When this exoskeleton becomes a chair, its wearer sits on two supports, one under each thigh. The same piece guides the thigh strap when he walks.

Datum: X forward from the link's axis, W outward from the wearer's centre plane, heights from the cuff's middle.

- Link plate: inner face at W 263, edges at X ±50
- M5 screws come through the plate at X 0 and 32, heights ±28
- Thigh: about 176 mm across, centred at X −4, W 108
- Seated load: 440 N toward −X, at X −94, W 127
- Strap: 50 mm wide, its middle 5 mm below the cuff's on either leg, passing in front of the thigh, over the cover on the plate's outer side (front corner at X 53, W 308) and round the back of the support
- A housing on the link comes within 52 mm below the middle
- Worn against clothing; low mass
- Four a year, one design for both legs

The load acts 136 mm inboard of the plate, so the piece is a bracket bending under 440 × 0.136 = 60 N m. Printed PA12 can put material where that bending needs it.

Behind the thigh a blade tapers from the plate to a rounded tip at W 109. It is a truss with 3 mm webs, 86 mm high along the thigh. I estimate 4 mm of sag under the full load, still to be tested. The seated thigh presses on the blade's upper and lower end edges with 440 N, and square edges would dig in through the clothing. They are rounded to 2 mm, in a wall that is at least 3.3 mm thick on the side toward the thigh. The rounding runs on round the blade's back and the horn, and leaves the face on the plate whole.

The load prises the cuff about the plate's rear edge at X −50. The given screws lie 50 and 82 mm from that edge, so they hold it on long levers; they run into threaded inserts.

In front, a hollow horn carries the strap through a 62 mm high tunnel. That takes the strap at 5 mm off the middle either way up, so the symmetrical cuff fits both legs.

The part in CadQuery (millimetres):

```python
"""Thigh cuff."""

import math
import cadquery as cq

W_THIGH = 263
INSERT = {3: 6, 4: 8, 5: 10}
LINK_R = 50
SHELL_R = 53
SHELL_DEEP = 45
SHELL_EDGE = 6
PACK = (52, 140, 34)
PACK_FLOOR = 20.5
CUFF_Y, CUFF_HIGH = -143, 86
CUFF_SCREWS = [(x, y) for x in (0, 32) for y in (-28, 28)]  # far from the plate's rear edge, about which the seated wearer prises the cuff
BLADE = [(-66, 186, 60), (-97, 112, 3)]  # the rounds (X, W, radius) of the seat blade's back and tip
BLADE_TRUSS = [(-56, 240), (-85, 241), (-84, 217), (-115, 216), (-96, 187), (-122, 172), (-96, 152), (-105, 133)]
WALL = 1.6  # of hollow printed pieces
WEBBING = 1.5
THIGH_STRAP_Y = -148


def over_shell(w):
    corner, top = SHELL_R - SHELL_EDGE, w + PACK_FLOOR + PACK[2] - 3
    return [(corner, w + SHELL_DEEP - SHELL_EDGE, SHELL_EDGE), (PACK[0] / 2 - 3, top, 3), (3 - PACK[0] / 2, top, 3), (-corner, w + SHELL_DEEP - SHELL_EDGE, SHELL_EDGE)]


THIGH_STRAP = [*over_shell(W_THIGH), BLADE[0], (-4, 108, 88)]


def turned(point, angle, origin=(0, 0)):
    c, s = math.cos(math.radians(angle)), math.sin(math.radians(angle))
    return (origin[0] + point[0] * c - point[1] * s, origin[1] + point[0] * s + point[1] * c)


def slab(corners, half):
    """A prism from -half to half, through corners (x, y) or (x, y, radius)."""
    points, runs = [cq.Vector(*c[:2]) for c in corners], []
    for k, c in enumerate(corners):
        p, r = points[k], c[2] if len(c) > 2 else 0
        a, b = (points[k - 1] - p).normalized(), (points[(k + 1) % len(points)] - p).normalized()
        angle = math.acos(a.dot(b)) / 2
        runs.append((p + a * (r / math.tan(angle)), p + (a + b).normalized() * (r / math.sin(angle) - r), p + b * (r / math.tan(angle))))
    last = runs[-1][2]
    sketch = cq.Workplane("XY", origin=(0, 0, -half)).moveTo(last.x, last.y)
    for start, middle, end in runs:
        if (start - last).Length > 1e-6:
            sketch = sketch.lineTo(start.x, start.y)
        if (end - start).Length > 1e-6:
            sketch = sketch.threePointArc((middle.x, middle.y), (end.x, end.y))
        last = end
    return sketch.close().extrude(2 * half)


def window(a, b, c, bar, r=2.5):
    """The corners of the opening that three bars of a truss leave between the nodes a, b and c."""
    nodes = [cq.Vector(*p) for p in (a, b, c)]
    sides = [(nodes[k - 1] - nodes[k - 2]).Length for k in range(3)]
    x, y = (sum(p[i] * s for p, s in zip((a, b, c), sides)) / sum(sides) for i in (0, 1))
    inner = (nodes[1] - nodes[0]).cross(nodes[2] - nodes[0]).Length / sum(sides)
    scale = 1 - bar / 2 / inner
    return [(x + (p.x - x) * scale, y + (p.y - y) * scale, r) for p in nodes]


def tangents(circles):
    """The outward direction of each straight of a belt laid anticlockwise round circles (x, y, r)."""
    return [math.degrees(math.atan2(b[1] - a[1], b[0] - a[0]) - math.acos((a[2] - b[2]) / math.dist(a[:2], b[:2]))) for a, b in zip(circles, circles[1:] + circles[:1])]


def belt(circles, half, out=0):
    """A prism from -half to half, within a belt laid round the circles."""
    ways = tangents(circles)
    sketch = cq.Workplane("XY", origin=(0, 0, -half))
    for k, here in enumerate(circles):
        sweep = (ways[k] - ways[k - 1]) % 360
        start, middle, end = (turned((here[2] + out, 0), ways[k] - sweep * f, here) for f in (1, 0.5, 0))
        sketch = sketch.lineTo(*start) if k else sketch.moveTo(*start)
        sketch = sketch.threePointArc(middle, end)
    return sketch.close().extrude(2 * half)


def corner(circle, before, after):
    """The corner whose fillet is that circle, between straights that face those two ways."""
    half = (after - before) % 360 / 2
    return (*turned((circle[2] / math.cos(math.radians(half)), 0), before + half, circle), circle[2])


def make_thigh_cuff():
    """Section across the thigh (X forward, Y outward): a horn in front, and a trussed blade under the seated thigh, which the strap passes round."""
    w, half, play = W_THIGH, CUFF_HIGH / 2, abs(CUFF_Y - THIGH_STRAP_Y) + 26
    root, (back, tip) = (-LINK_R - 6, w, 0), BLADE
    upper, lower, _ = tangents([root, back, tip])
    horn = [(LINK_R, w), (LINK_R, w - 4), (86, w - 7, 26), (91, 204, 7), (72, 208, 10), (48, 246, 40)]
    blade = [(tip[0] + tip[2], 246, 75), corner(tip, 270, 0), corner(tip, lower, 270), corner(back, upper, lower), root]

    # the seated thigh presses on these edges; those at the plate stay square
    cuff = slab([*horn, *blade], half).faces("|Z").edges().filter(lambda e: e.Center().y < w - 3).fillet(2)

    cuff = cuff.cut(slab([(LINK_R, w - 6.5, 1), (83.5, w - 9.5, 23), (88.5, 207, 4.5), (73.5, 210.3, 7.5), (60, 233, 30), (LINK_R, 243, 1)], half - WALL))
    for k in range(len(BLADE_TRUSS) - 2):
        cuff = cuff.cut(slab(window(*BLADE_TRUSS[k:k + 3], 3, 2), half))
    cuff = cuff.cut(cq.Workplane("XY").box(12, 10, 2 * half).edges("|Z").fillet(3).translate((16, w - 8.5, 0)))

    strap_tunnel = (
        belt(THIGH_STRAP, play, WEBBING + 1)
        .cut(belt(THIGH_STRAP, play))
        .intersect(cq.Workplane("XY").box(2 * LINK_R, w, 2 * play, centered=(False, False, True)))
    )
    insert_holes = cq.Workplane("XZ", origin=(0, w, 0)).pushPoints(CUFF_SCREWS).circle((5 + 1) / 2).extrude(INSERT[5] + 2.5)
    return cuff.cut(strap_tunnel).cut(insert_holes)


result = make_thigh_cuff()
```
